- This is the hinged cover over the dust bin of a round floor robot. It forms the rear part of the top deck.
- Positions are from the robot's centre at floor level, with +y to the rear, in mm.
- It lies on a ledge at z 74.2, with its top at z 77. Behind y -0.5 a fixed rim of radius 168.3 surrounds it; ahead of y -5 a bumper does, with an inner radius of 167.8 about (0, -1), which a knock moves 2.2 sideways. A fixed panel begins at y -71.
- A turret skirt of radius 48 stands at (0, -90).
- It must uncover an opening from x -88 to 88 and y -6 to 96.
- Two hinge arms, 10 wide, offer flat feet at z 67.3, 6 thick, with holes at (±89, -61) and (±89, -47) for 2.2 x 13 tapping screws from below. At each arm the ledge has a slot 11 wide, from y -124 to -41. They swing it 92 degrees about y -88, z 71.
- Two magnets of 6 x 3 in the shell, at (±45, 150) with their tops at z 70.3, should hold it shut with about 7 N in all. Over each, the ledge has a well 10.4 wide and 3 deep.
- Worst load: 15 N on the rear edge when open; above that the robot tips.
- Yearly need: 100,000.

A large, flat, visible cover made 100,000 times a year suits injection moulding in ABS. The skin is 2.5 thick. The radius of 165.5 stays 0.1 clear of the bumper when that is pushed sideways. A notch of radius 52 clears the turret by 4.

The hinge feet meet four bosses that reach down to z 67.3. Ribs 1.5 thick tie them together; at 60% of the skin they leave little sink on top. With 15 N at the rear edge, each hinge's screws see 15 x 219.5/2/14 = 118 N, or about 3.3 MPa of shear in 5.2 mm of full thread; the screws reach 7 mm in, but the last 1.8 is their point.

The skin behind the hinges is the weaker place. It sees about 11 MPa if the full width works, but 37 if only 40 mm at each hinge does, so this is to be tested.

At the rear, two pads 0.3 high rest on the ledge. Pockets of 6.05 hold magnets 1.2 above those of the shell, so the magnets never strike each other.

CAD program (build123d, mm):

```python
"""Lid."""

from math import radians, tan
from build123d import *

def both(*places):
    """Each place on the left, then on the right."""
    return [(side * x, y) for side in SIDES for x, y in places]


SIDES = (1, -1)
SMALL_PILOT = 1.75
TOP, DECK, PANEL_Z = 77, 74.2, 74.5
LID_R = 165.5
SEAM_Y = -70.7
SEAM = 0.6
LID_MARK = (0, 155.5)
HINGE_X = 89
HINGE_W = 10
HINGE_SCREW_Y = (-61, -47)
HINGE_FOOT_Z = 67.3
LID_MAGNETS = both((45, 150))
LID_MAGNET_Z = 71.5
LID_RESTS = both((60, 146))
MAGNET_D = 6
MAGNET_SEAT = MAGNET_D + 0.05
TURRET_Y = -90
DISH_R = 58.5
NOTCH_R = 52
ADD, CUT, KEEP, ASIDE = Mode.ADD, Mode.SUBTRACT, Mode.INTERSECT, Mode.PRIVATE
HERE = ((0, 0),)


def rect(x0, x1, y0, y1, r=0):
    with BuildSketch(mode=ASIDE) as sketch:
        with Locations(((x0 + x1) / 2, (y0 + y1) / 2)):
            RectangleRounded(abs(x1 - x0), abs(y1 - y0), r) if r else Rectangle(abs(x1 - x0), abs(y1 - y0))
    return sketch.sketch


def polygon(*corners):
    """Corners (x, y), or (x, y, radius) where they are rounded."""
    if sum(a[0] * b[1] - a[1] * b[0] for a, b in zip(corners, corners[1:] + corners[:1])) < 0:
        corners = corners[::-1]
    with BuildSketch(mode=ASIDE) as sketch:
        Polygon(*[c[:2] for c in corners], align=None)
        for x, y, r in (c for c in corners if len(c) == 3):
            fillet(sketch.vertices().sort_by_distance((x, y, 0))[0], r)
    return sketch.sketch


def place(solids, at, mode):
    """Patterns solids at places (x, y) or Locations, and joins them to the piece being built."""
    copies = [s.moved(p if isinstance(p, Location) else Location(p)) for p in at for s in solids]
    if mode != ASIDE:
        add(copies, mode=mode)
    return copies[0] if len(copies) == 1 else copies


def pad(outline, z0, z1, draft=1, mode=ADD, at=HERE):
    """Extrudes an outline from z0 to z1, up or down; it narrows by the draft on the way."""
    solids = extrude(outline, abs(z1 - z0), dir=(0, 0, 1), taper=draft, mode=ASIDE).solids()
    return place([(s if z1 > z0 else s.mirror(Plane.XY)).moved(Pos(0, 0, z0)) for s in solids], at, mode)


def spun(*corners, mode=ADD, at=HERE, arc=360):
    """Revolves corners (r, z) about z."""
    return place(revolve(Plane.XZ * polygon(*corners), Axis.Z, arc, mode=ASIDE).solids(), at, mode)


def boss(d, z0, z1, at=HERE, draft=1, mode=ADD):
    return spun((0, z0), (d / 2, z0), (d / 2 - abs(z1 - z0) * tan(radians(draft)), z1), (0, z1), mode=mode, at=at)


def hole(d, z0, z1, at=HERE, draft=0):
    return boss(d, z0, z1, at, draft, CUT)


def hinge_places(offset=0):
    return [(side * HINGE_X, offset) for side in SIDES]


def top_disc(y0, y1):
    """The part between y0 and y1 of the disc that lid and front panel form, dished round the turret."""
    spun((0, PANEL_Z), (LID_R, PANEL_Z), (LID_R, TOP, 1.2), (0, TOP))
    pad(rect(-200, 200, y0, y1), 70, 80, 0, KEEP)
    spun((0, 70), (NOTCH_R, 70), (NOTCH_R, TOP - 1.3), (NOTCH_R + 1.5, TOP - 0.8), (DISH_R - 0.4, TOP - 0.4), (DISH_R, TOP), (0, TOP), mode=CUT, at=[(0, TURRET_Y)])


def make_lid():
    screws = [place for y in HINGE_SCREW_Y for place in hinge_places(y)]
    with BuildPart() as p:
        top_disc(SEAM_Y + SEAM / 2, 200)
        boss(5, PANEL_Z, HINGE_FOOT_Z, screws)
        pad(rect(-0.75, 0.75, -68, HINGE_SCREW_Y[1] + 4.5), PANEL_Z, HINGE_FOOT_Z + 0.5, at=hinge_places())
        pad(rect(-HINGE_W / 2 + 0.4, HINGE_W / 2 - 0.4, -0.75, 0.75), PANEL_Z, HINGE_FOOT_Z, at=screws)
        hole(SMALL_PILOT, HINGE_FOOT_Z, PANEL_Z + 0.3, screws)
        boss(6, PANEL_Z, DECK, LID_RESTS)  # the lid rests on these
        boss(8.8, PANEL_Z, LID_MAGNET_Z, LID_MAGNETS)
        hole(MAGNET_SEAT, LID_MAGNET_Z, PANEL_Z, LID_MAGNETS)
        hole(2.2, TOP, TOP - 0.4, [LID_MARK], 30)
    return p.part


result = make_lid()
```
